- Spreads the reaction of an exoskeleton's two hip drives over the wearer's lower back, behind a 10 mm foam pad. The moment is 33 N m at peak, tipping the plate forward or back.
- Datum: the spine's line, heights above the hip axis.
- The belt panel lies against its outer face. It is curved 36 degrees round the spine, with an inner radius of 118.5 mm, and runs on straight at both sides.
- Four M4 screws bring in the load, square to the straights. They lie 5.6 mm beyond the curve at height 137, and 1.4 mm beyond it at height 97.
- Two upright spars, 4 mm thick, are bonded to the wearer's side, from height 48 to 194. An M2 screw holds each tip, 0.5 mm beyond the curve at height 54 and 7.8 mm at 188. Its head may not stand out under the belt.
- All layers share a window 66 mm wide, from height 146 to 183.
- Sweat. 3,000 a year.

The plate has to follow the back and spread a moment over its height, while the spars supply the stiffness. So it can be thin: 1.5 mm of 7075-T6, anodised against sweat.

It reaches from height 40 to 205, a little beyond the spars' tips. Over 165 mm the peak moment turns into a couple of at least 200 N (33 N m / 0.165 m): one end of the plate, top or bottom, presses firmly on the back, and the belt holds the other. The flat blank is 131 mm wide, with corners of 20 mm radius that don't dig in.

The blank is laser-cut and then rolled to an inner radius of 117 mm, which nests it in the belt panel. The flanks stay flat, so the screws and spars seat squarely.

The shared window is cut with the outline. A second opening, 56 by 28 mm, lies lower down between the spars and saves about 6 g. The screw holes are drilled after rolling: 4.5 mm for the M4 screws, and countersunk from outside for the M2 ones, whose heads then lie flush under the belt.

CAD program (CadQuery, mm):

```python
"""Lumbar plate. The origin lies at its left edge (the wearer's left), on the inner face and level with the hip axis: x runs along the flat flank toward the spine, y up, z away from the wearer."""

import math
import cadquery as cq

RIGHT, LEFT = 1, -1
SIDES = (RIGHT, LEFT)
COLLAR_AT = (134, -106, 121)  # right end of the frame that carries the hip drives
SWEEP, DROOP = 18, 6  # degrees by which the frame's ends point forward and down
LUG_T = 8
LUG_AT = 82
LUG_SCREWS = (7, -33)
BELT_BACK = 106  # behind the hip axis
BELT_R = 120  # the belt's bend at the spine, SWEEP degrees to each side
PANEL_T = 1.5
WINDOW_W, WINDOW_Z, WINDOW_R = 66, (146, 183), 4
LUMBAR_HALF = 66
LUMBAR_Z = (40, 205)
LUMBAR_T = 1.5
LUMBAR_R = 20  # corners
LUMBAR_HOLE = 4.5
VENT_W, VENT_Z, VENT_R = 56, (54, 82), 8  # between the spars
SPAR_SCREWS, SPAR_SCREW = [(0.5, 54), (7.8, 188)], (2.6, 4.5)  # they hold the plate to each spar's tips; hole and countersink for M2

FOLD_R = BELT_R - PANEL_T - LUMBAR_T  # inner face of the bend
FLANK = LUMBAR_HALF - math.radians(SWEEP) * BELT_R  # flat length on each side of the bend


def sin(degrees):
    return math.sin(math.radians(degrees))


def cos(degrees):
    return math.cos(math.radians(degrees))


def bend_frame(angle):
    """On the inner face, that many degrees into the bend from its left end: x along the plate, y up, z outward."""
    return (
        cq.Location((FLANK, 0, -FOLD_R))
        * cq.Location((0, 0, 0), (0, 1, 0), angle)
        * cq.Location((0, 0, FOLD_R))
    )


def section_point(angle, x, z):
    """A point of that frame in the plate's (x, z)."""
    at = (bend_frame(angle) * cq.Location((x, 0, z))).toTuple()[0]
    return at[0], at[2]


def window(half, y, radius):
    """Cutter for an opening in the bend; its sides run toward the bend's axis."""
    outline = cq.Wire.makePolygon(
        [(-half, y[0], 0), (half, y[0], 0), (half, y[1], 0), (-half, y[1], 0)], close=True
    )
    outline = outline.fillet2D(radius, outline.Vertices())
    wide = math.tan(half / (FOLD_R + LUMBAR_T / 2)) / half
    sections = [
        outline.transformGeometry(
            cq.Matrix([[wide * (FOLD_R + z), 0, 0, 0], [0, 1, 0, 0], [0, 0, 1, z]])
        )
        for z in (-8, LUMBAR_T + 1)
    ]
    return cq.Workplane(obj=cq.Solid.makeLoft(sections, True).moved(bend_frame(SWEEP)))


def belt_screw(y):
    """Distance from the bend's end along the flank, and height, of a screw in the frame's lug."""
    back = LUG_AT + LUG_T / 2
    along = COLLAR_AT[0] * cos(SWEEP) + COLLAR_AT[1] * sin(SWEEP) - back * cos(DROOP) + y * sin(DROOP)
    height = COLLAR_AT[2] + back * sin(DROOP) + y * cos(DROOP)
    return along - (BELT_R - BELT_BACK) * sin(SWEEP), height


# the bent sheet
plate = (
    cq.Workplane("XZ", origin=(0, LUMBAR_Z[0], 0))
    .moveTo(0, 0)
    .lineTo(FLANK, 0)
    .threePointArc(section_point(SWEEP, 0, 0), section_point(2 * SWEEP, 0, 0))
    .lineTo(*section_point(2 * SWEEP, FLANK, 0))
    .lineTo(*section_point(2 * SWEEP, FLANK, LUMBAR_T))
    .lineTo(*section_point(2 * SWEEP, 0, LUMBAR_T))
    .threePointArc(section_point(SWEEP, 0, LUMBAR_T), (FLANK, LUMBAR_T))
    .lineTo(0, LUMBAR_T)
    .close()
    .extrude(LUMBAR_Z[0] - LUMBAR_Z[1])
    .edges()
    .filter(lambda e: e.Length() < 2 * LUMBAR_T)
    .fillet(LUMBAR_R)
)

# the belt's window spans the same angle in each layer
window_half = WINDOW_W / 2 * (FOLD_R + LUMBAR_T / 2) / (BELT_R - PANEL_T / 2)
plate = plate.cut(window(window_half, WINDOW_Z, WINDOW_R))
plate = plate.cut(window(VENT_W / 2, VENT_Z, VENT_R))

# screws for the belt and the spars, from the outer face of each flank
hole, sink = SPAR_SCREW
for side in SIDES:
    frame = bend_frame(2 * SWEEP if side == RIGHT else 0) * cq.Location((0, 0, LUMBAR_T))
    belt = [(side * x, y) for x, y in map(belt_screw, LUG_SCREWS)]
    spar = [(side * x, y) for x, y in SPAR_SCREWS]
    plate = (
        plate.copyWorkplane(cq.Workplane(cq.Plane(frame)))
        .pushPoints(belt)
        .hole(LUMBAR_HOLE, LUMBAR_T + 1)
        .pushPoints(spar)
        .cskHole(hole, sink, 90, LUMBAR_T + 1)
    )

result = plate
```
